- Gripping arm of a pneumatic sheet clamp. Two identical ones, one turned half a turn, share a 30 mm fork; 1,600 a year.
- Datum: pivot axis, X outward, Y along the arm, depth from the face beside the fork wall.
- Pivot: 10 m6 pin.
- Drive: roller 11.9 x 7.9 mm at depth 0.1 to 8, on the clamp's centreline below the pivot. At 48 mm the arms are parallel, at 17 mm open 70°. Travel runs from 56 to 15.5 mm. One 8 mm pin carries both jaws' rollers, 21.7 mm apart between centres, and a slider at each end, 40.4 mm apart, guided in slots in the fork walls.
- It must lock at friction 0.085 over 2 mm at the tips, both jaws together.
- A driver 14 wide and 13.4 thick, with a round top, moves with the roller in mid-fork. It reaches 16.5 mm below the roller's axis, and a 12 mm rod follows it.
- Tips: M8 cap screws at Y 51.5 and 81.5, against a face at X 31.5.
- Stop: M6 screw at (43.1, 38.6), with a 4.94 x 2.3 mm rib sloping −20°.
- Load: 2,500 N outward at Y 66.5. Oil mist.

One shape has to be lever, cam and tool holder, with thicknesses from 5 to 17.5 mm. At 1,600 a year I cast it in 42CrMo4 and machine only where it slides, seats or takes screws.

The cam slot is 12 mm wide. Its last 13 mm form a wedge at 3.5° to the line through the pivot, shallow enough to lock when greased. At friction 0.085 the roller on its pin resists with 0.085 × 8 / 11.9 = 0.057 of its load and the sliders with 0.085 × 21.7 / 40.4 = 0.046, together 0.103, against tan 3.9° = 0.068 where the wedge is steepest. Bends of 14 and 22 mm radius lead to the open end. The cam is hardened to 55 HRC and the wedge ground, because the roller presses with 2,500 × 66.5 / 48 = 3,460 N.

The lobe is 8 mm thick so the driver passes. A boss of 7.8 mm radius keeps the pivot bearing at 14.8 mm. The fillet at its foot clears the driver by only 0.15 mm at full travel.

The arm is 28.5 x 16 mm, counterbored from outside for the tip screws. Two spare grooves take other stops. A pocket and two holes remain.

The model, in CadQuery:

```python
"""Jaw. The face beside the fork wall lies at z = 0, and depth runs toward -z."""

from math import acos, asin, atan2, cos, degrees, radians, sin, tan
import cadquery as cq

FORK_GAP = 30
LEAD_IN = 0.5
EDGE_BREAK = 0.3
M6 = 6
M6_DRILL = 5
STROKE = 31
LOCK_TRAVEL = 8  # of the roller beyond parallel arms
OPENING = 70
CAM_CLOSED = 48  # from the pivot to the drive pin when the arms are parallel
CAM_OPEN = CAM_CLOSED - STROKE
CAM_W, LOCK_OVERRUN = 12, 0.5
LOCK_ANGLE, LOCK_LEG, LOCK_BEND_R = 3.5, 5, 14  # the wedge's slope at parallel arms, and its run from there to the bend
SWING_ANGLE, SWING_OVERRUN, SWING_BEND_R = 17, 9, 22  # the slot's slope at full opening, and the degrees of its bend beyond
PIVOT_BORE = 10.04
JAW_PLAY = 0.1
JAW_FACE = FORK_GAP / 2 - JAW_PLAY
ARM_IN, ARM_OUT, ARM_END = 31.5, 60, 90.5
SEAT_T, ARM_T, LOBE_T = 17.5, 16, 8
HUB_T = JAW_FACE - JAW_PLAY
HUB_R, THROAT_R = 15, 16
BOSS_R, BOSS_BLEND_R = 7.8, 4.5
LOBE_R, LOBE_START = 92, 17.5
TAIL_Y = 54  # from the pivot to the centre of the lobe's round end
RELIEF_EDGE, RELIEF_RADII = [(37, 6.5), (49.5, -5), (70, 0)], (20, 6)
LOBE_HOLE, LOBE_HOLE_D = (44, -13.5), 9.5
TARGET_HOLE, TARGET_D, TARGET_DEPTH = (22.5, -27.5), 5, 2
TOOL_Y, TOOL_PITCH = 66.5, 30
TOOL_HOLE_D, TOOL_CBORE_D, TOOL_CBORE_DEPTH = 10, 13.5, 7.5  # for ISO 4762 M8 screws
POCKET_L, POCKET_W, POCKET_R, POCKET_DEPTH, POCKET_BEVEL = 21.5, 15, 6.5, 11, 0.5
GROOVE_W, GROOVE_DEPTH, GROOVE_RUN = 5, 2.5, 24
SPARE_SEATS = [((48.6, 31.3), -9, 12), ((47.8, 9.2), -43, 12.5)]  # for other stops than the one fitted: hole, slope, run to the round end
THREAD_RELIEF_D = 6.2  # lets the tap pass the walls of a groove
BLIND_THREAD, BLIND_DEPTH = 11, 13  # the upper spare hole stops short of the outer groove
STEP_BELOW, JAW_FILLET, SEAT_BEVEL_ANGLE = 4, 1, 30
SEAT_BEVEL = (SEAT_T - ARM_T) / tan(radians(SEAT_BEVEL_ANGLE))
STOP_TILT = 90 - OPENING
STOP_ALONG, STOP_OUT = 27.3, 51
STOP_W = 22.4
STOP_AT = (cq.Location((0, 0, 0), (0, 0, 1), -STOP_TILT) * cq.Location((STOP_ALONG, STOP_OUT, 0))).toTuple()[0]
TOOL_YS = (TOOL_Y - TOOL_PITCH / 2, TOOL_Y + TOOL_PITCH / 2)
POCKET_AT = ((ARM_IN + ARM_OUT) / 2, TOOL_Y)
STOP_SEAT = (STOP_AT[:2], 180 - STOP_TILT, STOP_W / 2 + 1)
BLIND_HOLE, THROUGH_HOLES = SPARE_SEATS[0][0], [STOP_SEAT[0], SPARE_SEATS[1][0]]


def polar(length, angle):
    return cq.Vector(length * cos(radians(angle)), length * sin(radians(angle)))


def jaw_outline():
    centre, tail = cq.Vector(ARM_OUT - LOBE_R, LOBE_START), cq.Vector(0, -TAIL_Y)
    tail_r = LOBE_R - (tail - centre).Length
    tail_start = centre + (tail - centre).normalized() * LOBE_R
    back = 180 + degrees(asin((HUB_R - tail_r) / TAIL_Y))
    hub_start = polar(HUB_R, back)
    return (
        cq.Workplane("XY")
        .moveTo(ARM_IN, HUB_R + THROAT_R)
        .lineTo(ARM_IN, ARM_END)
        .lineTo(ARM_OUT, ARM_END)
        .lineTo(ARM_OUT, LOBE_START)
        .radiusArc(tail_start, LOBE_R)
        .radiusArc(tail + polar(tail_r, back), tail_r)
        .lineTo(hub_start.x, hub_start.y)
        .radiusArc((0, HUB_R), HUB_R)
        .lineTo(ARM_IN - THROAT_R, HUB_R)
        .radiusArc((ARM_IN, HUB_R + THROAT_R), -THROAT_R)
        .close()
    )


def cam_path():
    """Centre line of the cam slot: the locking wedge in the tail, a bend to the ramp, and the bend round the pivot."""
    closed, lock = cq.Vector(0, -CAM_CLOSED), polar(1, 90 - LOCK_ANGLE)
    wedge_start = closed - lock * (LOCK_TRAVEL + LOCK_OVERRUN)
    wedge_end = closed + lock * LOCK_LEG
    lock_centre = wedge_end + polar(LOCK_BEND_R, -LOCK_ANGLE)
    swing_centre = polar(CAM_OPEN, OPENING - 90) - polar(SWING_BEND_R, SWING_ANGLE)
    span = swing_centre - lock_centre
    across = degrees(atan2(span.y, span.x) + acos((LOCK_BEND_R + SWING_BEND_R) / span.Length))  # the ramp touches both bends
    ramp = lock_centre + polar(LOCK_BEND_R, across), swing_centre - polar(SWING_BEND_R, across)
    return (
        cq.Workplane("XY")
        .moveTo(wedge_start.x, wedge_start.y)
        .lineTo(wedge_end.x, wedge_end.y)
        .radiusArc(ramp[0], LOCK_BEND_R)
        .lineTo(ramp[1].x, ramp[1].y)
        .radiusArc(swing_centre + polar(SWING_BEND_R, SWING_ANGLE + SWING_OVERRUN), -SWING_BEND_R)
    )


def lobe_relief():
    """Where the jaw is thinned so that the driver and the rod pass between the two lobes."""
    top, (right, _), left, low = RELIEF_EDGE[0][1], RELIEF_EDGE[-1], -2 * HUB_R, -1.5 * TAIL_Y
    relief = (
        cq.Sketch()
        .polygon([(left, top), (left, low), (right, low), *RELIEF_EDGE[::-1], (left, top)])
        .circle(BOSS_R, mode="s")
        .clean()
        .vertices(cq.selectors.BoxSelector((-BOSS_R, top - 1, -1), (BOSS_R, top + 1, 1)))
        .fillet(BOSS_BLEND_R)
        .reset()
    )
    for corner, radius in zip(RELIEF_EDGE, RELIEF_RADII):
        relief = relief.vertices(cq.selectors.NearestToPointSelector((*corner, 0))).fillet(radius).reset()
    return relief


def stop_groove(hole, slope, run, floor, depth):
    """Open at one edge of the jaw, and round at its other end."""
    middle = cq.Vector(hole) + polar((GROOVE_RUN - run) / 2, slope)
    return (
        cq.Workplane("XY", origin=(0, 0, floor))
        .pushPoints([(middle.x, middle.y)])
        .slot2D(GROOVE_RUN + run + GROOVE_W, GROOVE_W, slope)
        .extrude(depth)
        .moveTo(*hole)
        .circle(THREAD_RELIEF_D / 2)
        .extrude(depth)
    )


def recess(outline, floor):
    """What is taken from the inner side down to a floor, with a fillet round that floor."""
    return (
        cq.Workplane("XY", origin=(0, 0, floor))
        .placeSketch(outline)
        .extrude(-SEAT_T)
        .faces(">Z")
        .edges()
        .fillet(JAW_FILLET)
    )


def jaw_casting():
    """The jaw's cast form."""
    hole, slope, _ = SPARE_SEATS[0]
    step = cq.Location(cq.Vector(hole) + polar(STEP_BELOW, slope - 90), cq.Vector(0, 0, 1), slope)
    arm = cq.Sketch().push([step * cq.Location((0, ARM_END / 2, 0))]).rect(2 * ARM_OUT, ARM_END).reset()
    hub = cq.Sketch().push([(ARM_IN - ARM_OUT / 2, 0)]).rect(ARM_OUT, 2 * ARM_END).reset()
    pocket = cq.Sketch().push([POCKET_AT]).rect(POCKET_L, POCKET_W).reset().vertices().fillet(POCKET_R).reset()

    casting = jaw_outline().extrude(-SEAT_T)
    casting = casting.cut(
        cq.Workplane("XZ")
        .polyline([(ARM_IN, -ARM_T), (ARM_IN + SEAT_BEVEL, -SEAT_T), (0, -SEAT_T), (0, -ARM_T)])
        .close()
        .extrude(ARM_END, both=True)
    )
    for outline, floor in ((arm, -ARM_T), (hub, -HUB_T), (lobe_relief(), -LOBE_T), (pocket, POCKET_DEPTH - ARM_T)):
        casting = casting.cut(recess(outline, floor))

    x, y = POCKET_AT
    pocket_mouth = cq.selectors.BoxSelector(
        (x - POCKET_L / 2 - 1, y - POCKET_W / 2 - 1, -ARM_T - 0.1),
        (x + POCKET_L / 2 + 1, y + POCKET_W / 2 + 1, -ARM_T + 0.1),
    )
    casting = casting.edges(pocket_mouth).chamfer(POCKET_BEVEL)
    casting = casting.cut(cam_path().offset2D(CAM_W / 2).extrude(SEAT_T, both=True))
    return casting.pushPoints([LOBE_HOLE]).hole(LOBE_HOLE_D, SEAT_T)


jaw = jaw_casting()

# Cam and pivot
slot_mouth = max(jaw.faces(">Z").val().innerWires(), key=lambda wire: wire.Length())
jaw = jaw.newObject(slot_mouth.Edges()).chamfer(EDGE_BREAK)
for face in (cq.Plane.XY(), cq.Plane((0, 0, -HUB_T), (1, 0, 0), (0, 0, -1))):
    jaw = jaw.copyWorkplane(cq.Workplane(face)).cskHole(PIVOT_BORE, PIVOT_BORE + 2 * LEAD_IN, 90, HUB_T)
jaw = jaw.cut(cq.Workplane("XY", origin=(*TARGET_HOLE, -LOBE_T)).circle(TARGET_D / 2).extrude(TARGET_DEPTH))

# Stop seats: one outside for the fitted stop, two spare ones inside
for seat, floor, way in ((STOP_SEAT, -GROOVE_DEPTH, 1), (SPARE_SEATS[0], GROOVE_DEPTH - ARM_T, -1), (SPARE_SEATS[1], GROOVE_DEPTH - SEAT_T, -1)):
    jaw = jaw.cut(stop_groove(*seat, floor, way * SEAT_T))
jaw = jaw.copyWorkplane(cq.Workplane("XY")).pushPoints(THROUGH_HOLES).hole(M6, SEAT_T)
for diameter, depth in ((M6, BLIND_THREAD), (M6_DRILL, BLIND_DEPTH)):
    jaw = jaw.cut(cq.Workplane("XY", origin=(*BLIND_HOLE, -ARM_T)).circle(diameter / 2).extrude(depth))

# Holes for the user's tooling
jaw = (
    jaw.copyWorkplane(cq.Workplane("YZ", origin=(ARM_OUT, 0, 0)))
    .pushPoints([(y, -ARM_T / 2) for y in TOOL_YS])
    .cboreHole(TOOL_HOLE_D, TOOL_CBORE_D, TOOL_CBORE_DEPTH, ARM_OUT - ARM_IN)
)
narrow_faces = sorted(jaw.faces("|X").vals(), key=lambda face: face.Area())[-2:]
jaw = jaw.newObject([edge for face in narrow_faces for wire in face.innerWires() for edge in wire.Edges()]).chamfer(EDGE_BREAK)

result = jaw
```
